Four rollers carry the disk housing of a floppy drive up and down sloping slots. Each turns on one of these pins, which stands out from the housing's side.

Measured outward from the housing's outer face:

- Housing: steel sheet 0.8 mm thick with a 1.4 mm hole. Inside it a disk case slides past, 0.5 mm from the sheet.
- Roller: plastic, 3.8 mm across, 1.1 mm wide, bore 2.2 mm. It must turn freely and stay on.
- The slotted wall in which the roller runs lies from 0.3 to 1.1 mm; its slot is 4.0 mm wide.
- The drive's side wall stands at 1.8 mm.
- Load: up to 14 N across the pin, if two rollers take a 15 N push on the button.
- 1.2 million a year.

There is 1.8 mm outside the sheet and 0.5 mm inside it, which leaves no room for a screw or a clip. So I rivet the pin into the housing and give it a head of its own to keep the roller on.

From the sheet outward come a 2 mm journal 1.3 mm long, which leaves the roller 0.2 mm of end play, and a head 3.2 mm across and 0.3 mm thick. It ends at 1.6 mm, 0.2 mm short of the side wall, and the head is small enough to pass the 4 mm slot. A 1.4 mm tail goes through the sheet and is staked to a head only 0.2 mm high, so the disk case still has 0.3 mm.

The tail is the weakest section. With 14 N acting 0.7 mm out, it bends to about 36 MPa, little even for soft steel. That allows a soft cold-heading steel, which stakes without cracking. The pin is headed from wire and zinc plated.

The part in FreeCAD (millimetres):

```python
"""Roller pin."""

import FreeCAD as App
import Part
from FreeCAD import Vector

THIN = 0.8
ROLLER_W = 1.1
ROLLER_TAIL = 1.4


def turned(*profile):
    """A round piece from its profile of (diameter, z)."""
    points = [Vector(d / 2, 0, z) for d, z in profile]
    face = Part.Face(Part.makePolygon(points + points[:1]))
    return face.revolve(Vector(0, 0, 0), Vector(0, 0, 1), 360)


def staked(hole, sheet, head):
    """The profile of a tail that is staked under a sheet whose top is z = 0."""
    return (0, -sheet - head[1]), (head[0], -sheet - head[1]), (head[0], -sheet), (hole, -sheet), (hole, 0)


def shank(d, z0, z1):
    return (d, z0), (d, z1)


MOULDED_PLAY = 0.2
ROLLER_PIN = (*staked(ROLLER_TAIL, THIN, (2.2, 0.2)), *shank(2, 0, ROLLER_W + MOULDED_PLAY), *shank(3.2, ROLLER_W + MOULDED_PLAY, 1.6), (0, 1.6))

result = turned(*ROLLER_PIN)
Part.show(result)
```
